Drive wheels on a warehouse pallet carrier need a tread that grips dry, dusty concrete without marking it. The steel hub's rim is 66 mm in diameter and 44 wide, with three grooves 4 wide and 1 deep, one in the middle plane and one 13 mm to each side. The axle runs 40 mm above the floor, and fixed housings stand 1 mm beside the rim. Each wheel bears 2.1 kN, drives with up to 55 N m, runs at 1.05 m/s, and scrubs when the machine turns on the spot. With two wheels a machine, 600 are needed a year.

Rubber soft enough to grip would squash under 2.1 kN on so small a wheel. Hot-cast polyurethane of 95 Shore A, listed as TPU, its nearest grade, carries the load and still grips concrete. The axle's height gives 80 mm outside, so the tread is 7 mm thick.

It uses the full 44 mm of the rim. The outer edges are rounded by 3 mm: a sharp edge would tear as the wheel scrubs, and the loaded tread needs room to bulge beside the housings. The flat part is 38 mm wide and bears 2,100 / 38 = 55 N per mm.

The tyre is cast hot round the primed hub and cured on it, so the material fills the three grooves and forms ribs that hold it sideways. The bond carries the torque with ease: 55 N m at 33 mm is 1.7 kN, over 9,100 mm², or 0.18 MPa. The mould parts in the wheel's middle plane.

The model, in CadQuery:

```python
"""Tyre."""

import cadquery as cq

WHEEL_D = 80
WHEEL_W = 44
HUB_D = 66
RIM_GROOVES, RIM_GROOVE = (-13, 0, 13), (64, 4)  # their places; diameter and width


def wheel_hub_blank():
    d, wide = RIM_GROOVE
    hub = cq.Workplane("XY").cylinder(WHEEL_W, HUB_D / 2)
    for z in RIM_GROOVES:
        groove = (
            cq.Workplane("XY", origin=(0, 0, z - wide / 2))
            .circle(WHEEL_D / 2)
            .circle(d / 2)
            .extrude(wide)
        )
        hub = hub.cut(groove)
    return hub


def make_tyre():
    return (
        cq.Workplane("XY")
        .cylinder(WHEEL_W, WHEEL_D / 2)
        .edges("%CIRCLE")
        .fillet(3)
        .cut(wheel_hub_blank())
    )


result = make_tyre()
```
